A toy robot of 236 g runs on curved rails of 240 mm radius. This part joins two rail ends and stands them on a table. Datum: the joint on the rail's centre line at table level, x away from the curve's centre, y along the rail.

- Each rail is 4.6 mm wide. Its sole must lie at 2.6 mm.
- Pegs 2.4 mm across and 2.6 mm long point down at y = ±2.5. Each rail has a third such peg in its middle, halfway between joints, which stands on the table.
- From |y| = 4.3 on, the rails are hollow underneath, 2.2 mm wide and 3.9 mm deep.
- At |y| = 8.6 both side walls run down to 0.2 mm over 2.8 mm of length. Ridges there stand out to x = ±2.7, with their upper edge at 1.5 mm.
- Between joints, 36° apart, the rail bows 12 mm outward. The robot must not tip it.
- The wheel's larger flange passes 3.1 mm above the table, 3.5 to 8.4 mm from the centre line, on either side.
- A child joins and parts it with less than 15 N.
- 150,000 a year.

The foot has to line up two rails, hold them down and stop the track tipping outward. I mould it in ABS, which bends enough for snap arms.

The plate is 1.3 mm thick and 26 mm wide. It reaches 8 mm inward but 23 mm outward, so the line between neighbouring feet's outer edges lies about 10 mm beyond the rail's bow. Holes of 2.5 mm take the pegs, and tongues rise 2.4 mm into the hollows, so each rail is held at two places and cannot turn.

Four arms, 1.3 mm thick, run from a middle bar beside the ridges, cut free of the plate by slits. Each bends 0.35 mm over a length of 7.8 mm, a strain of 1.5 × 1.3 × 0.35 / 7.8² = 1.1%. The barbs slope by 30° from the vertical for going on and by 40° for letting go. Everything outside the rails stays at 2.6 mm, half a millimetre under the wheel. Blades in the mould form the barbs' undersides.

CAD program (CadQuery, mm):

```python
"""Rail foot. Joins two rails, and reaches further on the side to which they bow."""

import math
import cadquery as cq

DRAFT = 0.7
PLAY = 0.1  # a side, between pieces at rest
LEAD_IN = 0.3
TRACK_R = 240
RAIL_W = 4.6
RAIL_PEG_D = 2.4
RAIL_PEG_L = 2.6
RAIL_WALL = 1.2
RAIL_PEG_IN, RAIL_CATCH_IN = 0.6, 2.05  # degrees from each end
FOOT_IN, FOOT_OUT, FOOT_W, FOOT_T = 8, 23, 26, 1.3
CATCH_L, CATCH_BARB, CATCH_Z, CATCH_ON, CATCH_OFF = 2.8, 0.4, 1.5, 30, 40  # the last two in degrees
FOOT_ARM_X, FOOT_ARM_T, FOOT_SLIT, FOOT_TONGUE_Y, FOOT_TONGUE_H = 3.5, 1.3, 1, (-4.1, 3.5), 2.4
FOOT_H = RAIL_PEG_L  # so that the middle peg stands on the table
SIDES = (-1, 1)


def sin(degrees):
    return math.sin(math.radians(degrees))


def cos(degrees):
    return math.cos(math.radians(degrees))


def tan(degrees):
    return math.tan(math.radians(degrees))


def rectangle(x0, x1, y0, y1):
    return cq.Workplane().moveTo((x0 + x1) / 2, (y0 + y1) / 2).rect(x1 - x0, y1 - y0)


CATCH_CREST = CATCH_Z - CATCH_BARB / tan(CATCH_OFF)  # above the table


def under_catches(body):
    """Under the catch of the rail on each side of a foot."""
    turned = body.rotate((-TRACK_R, 0, 0), (-TRACK_R, 0, 1), RAIL_CATCH_IN)
    return turned.union(turned.mirror("XZ"))


sockets = [(TRACK_R * (cos(RAIL_PEG_IN) - 1), side * TRACK_R * sin(RAIL_PEG_IN)) for side in SIDES]
x, tongue, outer = RAIL_W / 2, RAIL_W / 2 - RAIL_WALL - 0.03, FOOT_ARM_X + FOOT_ARM_T
middle, end = TRACK_R * sin(RAIL_CATCH_IN), CATCH_L / 2 + PLAY

barb = (
    cq.Workplane("XZ")
    .polyline([
        (FOOT_ARM_X + PLAY, CATCH_CREST - PLAY),
        (x + CATCH_BARB + 0.1, CATCH_CREST - PLAY),
        (x + 0.05, CATCH_Z - 0.04),
        (x + 0.05, CATCH_Z + 0.2),
        (x + 0.05 + (FOOT_H - CATCH_Z - 0.2) * tan(CATCH_ON), FOOT_H),
        (FOOT_ARM_X + PLAY, FOOT_H),
    ])
    .close()
    .extrude(end, both=True)
)
arm = rectangle(FOOT_ARM_X, outer, 0.2 - middle, end).extrude(FOOT_H).union(barb)
slit = rectangle(tongue, outer + FOOT_SLIT, 0.8 - middle, end + FOOT_SLIT).extrude(FOOT_T)

plate = (
    cq.Sketch()
    .push([((FOOT_OUT - FOOT_IN) / 2, 0)])
    .rect(FOOT_IN + FOOT_OUT, FOOT_W)
    .reset()
    .vertices()
    .fillet(5)
)
foot = (
    cq.Workplane()
    .placeSketch(plate)
    .extrude(FOOT_T, taper=3)
    .faces(">Z")
    .edges()
    .fillet(0.5)
    .cut(under_catches(slit.union(slit.mirror("YZ"))))
    .union(under_catches(arm.union(arm.mirror("YZ"))))
    .union(rectangle(-outer - 0.3, outer + 0.3, -0.8, 0.8).extrude(FOOT_H))
    .union(cq.Workplane().pushPoints(sockets).circle(RAIL_W / 2 + 0.1).extrude(FOOT_H, taper=DRAFT))
)

# The tongues rise into the rails' hollows
tongues = under_catches(rectangle(-tongue, tongue, *FOOT_TONGUE_Y).extrude(FOOT_H + FOOT_TONGUE_H, taper=DRAFT))
foot = foot.union(tongues).faces(">Z").edges().chamfer(0.5)

hole_d = RAIL_PEG_D + PLAY
result = (
    foot.copyWorkplane(cq.Workplane(origin=(0, 0, FOOT_H)))
    .pushPoints(sockets)
    .cskHole(hole_d, hole_d + 2 * LEAD_IN, 90)
)
```
